The tail of a drone is an inverted V with a flat top. This is the skin on the underside of its right-hand panel.

In the panel's own plane, in mm, x forward and y measured up the panel from the boom's axis:
- NACA 0012, leading edge at x -1287, chord 284. The matching upper skin meets it in the chord plane.
- It starts at a printed foot at y 26 and ends at the flat top's skin at y 663, where the surfaces meet at 31°.
- An aluminium spar at x -1366 carries the bending. A plywood one stands at x -1488.5, ahead of the hinge.
- The control surface fills y 65 to 640 behind its hinge at x -1495.
- A servo cover closes the skin at (-1412, 286). Its raised pad is 57 x 49, and its M3 screws are 62 apart both ways.
- Rain, strong sun, knocks in transport.
- 30 a year.

With the bending in the front spar, the skin only has to hold the section and close the box. Polycarbonate suits that: it takes knocks and keeps its shape in the sun's heat. Ultraviolet would turn it brittle if it were bare, so the outside is painted white. The wall is 0.96 mm.

It is formed in a mould. Half of a symmetrical section is only 17 mm deep and has no undercut, so it comes straight out. Splitting the panel in the chord plane also leaves the inside open for gluing spars and ribs.

The outline is trimmed afterwards. The end at the flat top is mitred to half of the 31°. A notch from y 63 to 642 leaves 2 mm at each end of the control surface, with 1.6 mm corner radii. The servo window is 58 x 50 mm, so the pad has 0.5 mm all round, and four 3.4 mm holes take the cover's screws.

CAD program (CadQuery, mm):

```python
"""Right inner tail skin. The left one is drawn first, with y down the panel; the mirror at the end makes y run up it."""

import math
import cadquery as cq

TAIL_WALL = 0.96
M3_CLEAR = 3.4
TAIL_THICKNESS, EDGE = 0.12, 0.9  # NACA 0012; half the trailing edge
BOOM_Y = 693
TAIL_LE, TAIL_CHORD, TAIL_SLOPE, TOP_HALF = -1287, 284, 31, 125
PANEL_LONG = (BOOM_Y - TOP_HALF) / math.cos(math.radians(TAIL_SLOPE))
FAIRING = 26
TAIL_NOTCH_X = -1491.4
TAIL_NOTCH_R = 1.6
RUDDER_AXIS_X = -1495.2
RUDDER_ENDS = (-640, -65)
RUDDER_SERVO_Y = -282
COVER_SCREWS = (62, 62)
SERVO_AT_X = 74
COVER_AT = (9, -4)
COVER_WINDOW = (58, 50)
PARTING = 0.09
DEEP = 40


def spread(a, b, count):
    return [a + (b - a) * k / (count - 1) for k in range(count)]


def arcs(poles):
    """The parabolas of the fair curve that touches the middle of each side of a polygon."""
    ends = [poles[0], *((a + b) * 0.5 for a, b in zip(poles[1:-2], poles[2:-1])), poles[-1]]
    return list(zip(ends, poles[1:], ends[1:]))


def arc_point(a, p, b, t):
    return a * (1 - t) ** 2 + p * (2 * t * (1 - t)) + b * (t * t)


def curve(poles, steps=8):
    """That fair curve as one edge."""
    points = [arc_point(*arc, k / steps) for arc in arcs(poles) for k in range(steps)] + [poles[-1]]
    return cq.Edge.makeSpline(points, parameters=[k / steps for k in range(len(points))])


def crossing(poles, x):
    """The first point of that curve at the given x."""
    for a, p, b in arcs(poles):
        u, w = a.x - x, b.x - x
        if u * w <= 0:
            t, step = 0.5, 0.25
            for _ in range(20):
                t += math.copysign(step, u * (arc_point(a, p, b, t).x - x))
                step /= 2
            return arc_point(a, p, b, t)


def moved_in(poles, axis, depth):
    """The polygon with each side moved inward by depth."""
    normals = [cq.Vector(*axis).cross(b - a).normalized() for a, b in zip(poles, poles[1:])]
    return [
        p + (m + n) * (depth / (1 + m.dot(n)))
        for p, m, n in zip(poles, [normals[0], *normals], [*normals, normals[-1]])
    ]


def foil(aft):
    """Half the height of the tail's NACA four-digit section."""
    s = aft / TAIL_CHORD
    half = 5 * TAIL_THICKNESS * (0.2969 * s ** 0.5 - 0.126 * s - 0.3516 * s ** 2 + 0.2843 * s ** 3 - 0.1036 * s ** 4)
    return TAIL_CHORD * half + EDGE * s


def tail_lines(y, inset=0):
    """The lower face of the aerofoil, from just past the parting at its nose to just past its trailing edge."""
    afts = [TAIL_CHORD * (1 - math.cos(k * math.pi / 18)) / 2 for k in range(1, 17)]
    afts += [0.995 * TAIL_CHORD, TAIL_CHORD + 6]
    lip = 0.5 * foil(afts[0])
    rows = [(-0.1, -lip - 2), (0, -lip), (0, lip), *((a, foil(a)) for a in afts)]
    return moved_in([cq.Vector(TAIL_LE - a, y, -h) for a, h in rows], (0, 1, 0), inset)


def height(x):
    return crossing(tail_lines(0), x).z


def skin_spot(x, y):
    """The tangent plane of the tail skin, z outward."""
    slope = (height(x + 1) - height(x - 1)) / 2
    return cq.Plane(origin=(x, y, height(x)), xDir=(1, 0, slope), normal=(slope, 0, -1))


def foil_half(ends, inset=0):
    """The lower half of a tail panel as a solid that reaches past the parting and both ends."""
    wires = []
    for y in (ends[0] - 8 - inset, ends[1] + 8 + inset):
        poles = tail_lines(y, inset)
        corners = [poles[-1], *(cq.Vector(p.x, y, 9 + inset) for p in (poles[-1], poles[0])), poles[0]]
        lines = [cq.Edge.makeLine(a, b) for a, b in zip(corners, corners[1:])]
        wires.append(cq.Wire.assembleEdges([curve(poles), *lines]))
    return cq.Workplane(obj=cq.Solid.makeLoft(wires, True))


def window(x, y, long, wide, radius):
    return cq.Workplane("XY").box(long, wide, 3 * DEEP).edges("|Z").fillet(radius).translate((x, y, 0))


def drill(spot, d, reach=4, seam=40):
    """A cutter for a hole square to a skin."""
    return cq.Workplane(spot).transformed(rotate=(0, 0, seam)).cylinder(2 * reach, d / 2)


MITRE = math.tan(math.radians(TAIL_SLOPE / 2))
TAIL_NOTCH = (RUDDER_ENDS[0] - 2, RUDDER_ENDS[1] + 2)
COVER_X = RUDDER_AXIS_X + SERVO_AT_X + COVER_AT[0]
COVER_Y = RUDDER_SERVO_Y + COVER_AT[1]


def mitre_edge():
    """Where the skin ends at the kink of the tail, in plan."""
    xs = [TAIL_LE - 5 - (TAIL_CHORD - 8) * t * t for t in spread(0, 1, 12)]
    rows = [(TAIL_LE + 3, -0.8), *((x, height(x)) for x in xs), (TAIL_LE - TAIL_CHORD - 3, -0.5)]
    return [(x, -PANEL_LONG + 0.09 - z * MITRE) for x, z in rows]


edge = mitre_edge()
plan = (
    cq.Workplane("XY")
    .moveTo(edge[0][0], -FAIRING)
    .lineTo(*edge[0])
    .spline(edge[1:], includeCurrent=True)
    .lineTo(edge[-1][0], -FAIRING)
    .close()
    .extrude(DEEP, both=True)
    .cut(window(TAIL_NOTCH_X - 50, sum(TAIL_NOTCH) / 2, 100, TAIL_NOTCH[1] - TAIL_NOTCH[0], TAIL_NOTCH_R))
    .cut(window(COVER_X, COVER_Y, *COVER_WINDOW, 4))
)

below_parting = (
    cq.Workplane("XY")
    .box(TAIL_CHORD + 5, 1000, DEEP - PARTING, centered=False)
    .translate((TAIL_LE - TAIL_CHORD, -800, -DEEP))
)

ends = (-PANEL_LONG, -FAIRING)
skin = foil_half(ends).cut(foil_half(ends, TAIL_WALL)).intersect(below_parting).intersect(plan)

# cover screws
for i in (1, -1):
    for j in (1, -1):
        spot = skin_spot(COVER_X + i * COVER_SCREWS[0] / 2, COVER_Y + j * COVER_SCREWS[1] / 2)
        skin = skin.cut(drill(spot, M3_CLEAR))

result = skin.mirror("XZ")
```
